In a handheld instrument, a white frame hides the edges of the display and centres it behind the cover's window. Heights count from the circuit board's upper face, in mm.

- Display module: 38 x 56, 3.3 high, standing on the board.
- Cover: inner face at 4.6, which carries the frame. Its window is 32.4 x 50.4, concentric with the display.
- A clear front panel closes the window from above; its underside is at 5.8.
- The frame must show as an even white edge in the window and leave at least 45 x 28 of the display visible.
- It must not press on the glass or the board.
- Indoor use, 0 to 40 °C. Quantity: 2,000 a year.

The frame is a small box with a window, white right through, so I mould it in ABS and need no paint.

A skirt with 1 mm walls surrounds the display with 0.3 mm of play a side at its open end. The skirt stops 0.4 mm above the board, and its roof lies 0.3 mm above the glass, so neither is loaded when the cover closes. The roof is 1 mm thick, like the walls, and gives a broad face for bonding to the cover.

From the roof a neck of 32 x 50 mm rises 1 mm into the cover's window, 0.2 mm clear at each side and 0.2 mm below the front panel. Its 1 mm rim is the white edge that the user sees, and it leaves 30 x 48 mm of display open.

Skirt and pocket have 1° of draft, and nothing is undercut, so a plain two-part mould will do.

The model, in build123d:

```python
"""Display frame.

The model's z = 0 is the skirt's open edge, 0.4 above the circuit board's upper face.
HEIGHT, CEILING, BOARD_TOP and BEZEL_Z count from the surface under the instrument.
"""

from build123d import *

HEIGHT = 46
COVER_WALL = 2.4
CEILING = HEIGHT - COVER_WALL
FASCIA_T = 1.2
WINDOW_W = 32
WINDOW_L = 50
WINDOW_R = 1.5
WINDOW_RIM = 1
LCD_W = 38
LCD_L = 56
LCD_WALL = 1
BOARD_TOP = 39
BEZEL_Z = BOARD_TOP + 0.4

high = CEILING - BEZEL_Z
with BuildPart() as frame:
    with BuildSketch():
        RectangleRounded(LCD_W + 0.6 + 2 * LCD_WALL, LCD_L + 0.6 + 2 * LCD_WALL, 0.5 + LCD_WALL)
    extrude(amount=high, taper=1)
    with BuildSketch(Plane.XY.offset(high)):
        RectangleRounded(WINDOW_W, WINDOW_L, WINDOW_R)
    extrude(amount=COVER_WALL - FASCIA_T - 0.2)
    with BuildSketch():
        RectangleRounded(LCD_W + 0.6, LCD_L + 0.6, 0.5)
    extrude(amount=high - LCD_WALL, taper=1, mode=Mode.SUBTRACT)
    with BuildSketch():
        RectangleRounded(WINDOW_W - 2 * WINDOW_RIM, WINDOW_L - 2 * WINDOW_RIM, WINDOW_R - WINDOW_RIM)
    extrude(amount=2 * high, mode=Mode.SUBTRACT)

result = frame.part
```
